- One length of the toothed track along which a gantry carriage drives itself; ten lie end to end over 8,700 mm.
- Pinion: module 3, 20 teeth, left-hand helix 19°31′42″, pressure angle 20°, 32 mm wide, 200 mm a turn.
- Datum: the pitch line. The milled seat has seven M8 threads 24 mm behind it, 125 mm apart and centred on each length, and a locating shoulder 42 mm behind it.
- The carriage plate passes 35 mm in front of the seat; nothing may touch it.
- Force along the teeth: 1.0 kN rated, 3.1 kN peak, both ways, at up to 1.5 m/s.
- Tooth pitch must carry on across the joints.
- Oiled by a felt pinion, in coolant mist.
- 300 a year.

The pinion moves 10 mm a tooth, so an 870 mm length holds exactly 87 pitches and the joints fall in step. The bar is made 869.8 mm long; the 0.2 mm gap lets each joint be set with a toothed gauge.

C45 bright bar can be cut and then induction hardened along the teeth. The section is 45 mm high and 30 mm thick, which leaves about 5 mm to the passing plate. Its back edge lies 42 mm from the pitch line and bears on the shoulder.

Seven M8 screws sit in counterbores 9 mm deep, so their heads are below the face. The counterbores stay about 12.7 mm from the tooth roots, away from the hardened zone. At roughly 25 kN each and a friction of 0.15, the screws hold 26 kN against the 3.1 kN peak.

CAD program (CadQuery, mm):

```python
"""Beam rack."""

import math
import cadquery as cq

CLEAR = {3: 3.4, 4: 4.5, 5: 5.5, 6: 6.6, 8: 9, 10: 11, 12: 13.5, 20: 22}


def grid(xs, ys):
    return [(x, y) for x in xs for y in ys]


def row(count, pitch, middle=0):
    return [middle + pitch * (k - (count - 1) / 2) for k in range(count)]


SEGMENT, JOINT_GAP = 870, 0.2  # with ground ends; each joint is set with a toothed gauge
SUNK_M8 = 9
MODULE = 3
TOOTH_PITCH = 10
PRESSURE = 20
HELIX = math.degrees(math.acos(math.pi * MODULE / TOOTH_PITCH))  # 19 deg 31 min 42 s: right-hand rack, left-hand pinion
RACK_W, RACK_H, RACK_SCREW_LINE, RACK_HOLES = 30, 45, 24, row(7, 125)

RACK_SCREWS = grid(RACK_HOLES, (-RACK_SCREW_LINE,))
length = SEGMENT

slope, half = math.tan(math.radians(PRESSURE)), math.pi * MODULE / 4
gap = [(s * (half + y * slope), y) for s, y in ((-1, -1.25 * MODULE), (1, -1.25 * MODULE), (1, MODULE + 0.5), (-1, MODULE + 0.5))]
helix = math.radians(HELIX)
cutter = (
    cq.Workplane(cq.Plane((0, 0, 0), (math.cos(helix), 0, math.sin(helix)), (-math.sin(helix), 0, math.cos(helix))))
    .polyline(gap)
    .close()
    .extrude(RACK_W, both=True)
)
gaps = cq.Workplane("XY").rarray(TOOTH_PITCH, 1, length // TOOTH_PITCH + 1, 1).eachpoint(cutter.val())

p = (
    cq.Workplane("XY")
    .box(length - JOINT_GAP, RACK_H, RACK_W)
    .translate((0, MODULE - RACK_H / 2, 0))
    .cut(gaps)
    .faces(">Z")
    .workplane(origin=(0, 0, 0))
    .pushPoints(RACK_SCREWS)
    .cboreHole(CLEAR[8], 15, SUNK_M8)
)

result = p
```
